Two scrubbing discs, 264 mm across with centres 266 mm apart, throw dirty solution outward at 150 rpm. Something must catch it all round without scraping the floor, and must give way when a hand presses a disc's rim from outside to drop it. It fits against the outside of a steel wall that runs round both discs at 138 mm radius from each centre, from 45 to 75 mm above the floor. A 20 mm high clamping strip goes over it, with ten M4 screws 60 mm above the floor: two on each straight side, 70 mm to each side of the middle, and three round each end, 55° apart. Coolant, oil and detergent are present. 150 machines are built a year, with one in each.

It has to bend under a hand and stand oil, which points to nitrile rubber. I cut it as a flat strip from 2 mm NBR sheet and wrap it round the wall, so no mould is needed. It is about 1.4 m long and closes with a 1 mm seam in the middle of the front side.

The strip is 64 mm high. Its top is level with the clamping strip's at 70 mm, and its lower edge hangs 6 mm above the floor. That stops the spray but lets the used solution run out behind to be picked up. The bristles can also wear by 6 mm before the rubber touches, and then it only folds.

Below the steel wall 39 mm hangs free, enough to push in by hand. Inside, 6 mm remains to the discs. The ten holes are 4.5 mm for the M4 screws.

The model, in build123d:

```python
"""Splash curtain."""

import math
from build123d import *

SIDES = (1, -1)  # left, right
SEAM = 1
BRUSH_Y = 133
DECK_R = 138
STRIP_T = 4
CURTAIN_T = 2
CURTAIN_LOW = 6
DECK_SCREW_Z = 60
DECK_BAND_H = 20
DECK_SCREW_Y, DECK_SCREW_TURN = 70, 55
CLEAR = {3: 3.4, 4: 4.5, 5: 5.5, 6: 6.6, 8: 9, 10: 10.5}  # clearance holes
DOWN = (Align.CENTER, Align.CENTER, Align.MAX)


def polar(r, turn, x=0.0, y=0.0):
    return x + r * math.cos(math.radians(turn)), y + r * math.sin(math.radians(turn))


def facing(origin, z_dir, x_dir=None):
    return Plane(origin, x_dir=x_dir, z_dir=z_dir).location


def deck_band(r, t):
    """A strip round the two brushes, with its seam in front."""
    with BuildSketch(mode=Mode.PRIVATE) as sketch:
        SlotCenterToCenter(2 * BRUSH_Y, 2 * (r + t), rotation=90)
        SlotCenterToCenter(2 * BRUSH_Y, 2 * r, rotation=90, mode=Mode.SUBTRACT)
        with Locations((r, 0)):
            Rectangle(20, SEAM, mode=Mode.SUBTRACT)
    return sketch.sketch


def bore(d, depth, places):
    """Holes in the part in hand, down from each place."""
    with Locations(*places):
        Cylinder(d / 2, depth, align=DOWN, mode=Mode.SUBTRACT)


def deck_screws(r):
    """Places round the deck's rim at a radius, z outward."""
    straight = [facing((end * r, side * DECK_SCREW_Y, DECK_SCREW_Z), (end, 0, 0)) for end in SIDES for side in SIDES]
    turns = [(side, side * 90 + k * DECK_SCREW_TURN) for side in SIDES for k in (-1, 0, 1)]
    return straight + [facing((*polar(r, turn, 0, side * BRUSH_Y), DECK_SCREW_Z), (*polar(1, turn), 0)) for side, turn in turns]


def long_edges(strip):
    return [edge for face in strip.faces().filter_by(Plane.XY) for edge in face.edges() if edge.length > 2 * STRIP_T]


r = DECK_R
t = CURTAIN_T
low = CURTAIN_LOW
high = DECK_SCREW_Z + DECK_BAND_H / 2
hole = CLEAR[4]
edge_r = 0

with BuildPart() as strip:
    extrude(Plane.XY.offset(low) * deck_band(r, t), high - low)
    if edge_r:
        fillet(long_edges(strip), edge_r)
    bore(hole, t + 2, deck_screws(r + t + 1))

result = strip.part
```
